Design the pin that carries a solenoid's push from its armature to a hydraulic spool, with up to 90 N over a 3 mm stroke, in oil. At rest the spool's end stands 20.3 mm in front of the armature's face. Between them is a magnetic pole with a 5 mm through hole, and the pull arises in the gap between pole and armature, which the pin crosses. The armature has a 3 mm reamed hole, 9 mm deep. An anti-stick shim, 9 mm across and 0.3 mm thick with a 3.3 mm hole, lies on the armature's face and has to be kept there. We need 20,000 a year.

Because the pin crosses the working gap, a magnetic one would lead flux past it and cost pull. Stainless 304 avoids that.

The front part is 4 mm bright bar left at its drawn size, so only the ends are turned. It has 0.5 mm of room all round in the pole's hole, and 90 N on 12.6 mm² is just 7 MPa. It is 20 mm long, which with the 0.3 mm shim fills the 20.3 mm to the spool.

The tail is 3.02 mm across and 7 mm long, knurled and pressed into the armature; the 9 mm hole leaves room beyond it. The step from 4 mm to the tail overlaps the shim's 3.3 mm hole and clamps the shim, so no other fastening is needed. Through that step 90 N gives about 22 MPa. Both tips have 0.3 mm chamfers, the rear one to start the press fit.

The model, in FreeCAD:

```python
"""Push pin."""

import FreeCAD as App
import Part
from FreeCAD import Vector

EDGE = 0.3  # chamfer on turned ends
STROKE = 3
BODY_L = 64
POCKET_DEEP = 6
END = BODY_L / 2
SHOULDER = END - POCKET_DEEP
STEM_L = 9.5
OVERLAP, END_ROOM = STROKE / 2, 0.5  # half the stroke, and the room at the spool's ends
SPOOL_END = SHOULDER + OVERLAP + END_ROOM
POLE_FACE_AT = 24
SHIM_T = 0.3
PIN_D = 4
PIN_HOLE = 3
PIN_TAIL_L = 7
PIN_TAIL_D = PIN_HOLE + 0.02  # its knurl stands 0.1 proud
ARMATURE_AT = POLE_FACE_AT + STROKE + SHIM_T
PIN_AT = OVERLAP + SPOOL_END + STEM_L - END
PIN_L = ARMATURE_AT - SHIM_T - PIN_AT

pin = Part.makeCylinder(PIN_D / 2, PIN_L)
tail = Part.makeCylinder(PIN_TAIL_D / 2, PIN_TAIL_L, Vector(0, 0, PIN_L))
pin = pin.fuse(tail).removeSplitter()
rounds = sorted(
    [e for e in pin.Edges if isinstance(e.Curve, Part.Circle)],
    key=lambda e: e.CenterOfMass.z,
)
pin = pin.makeChamfer(EDGE, [rounds[0], rounds[-1]])

result = pin
Part.show(result)
```
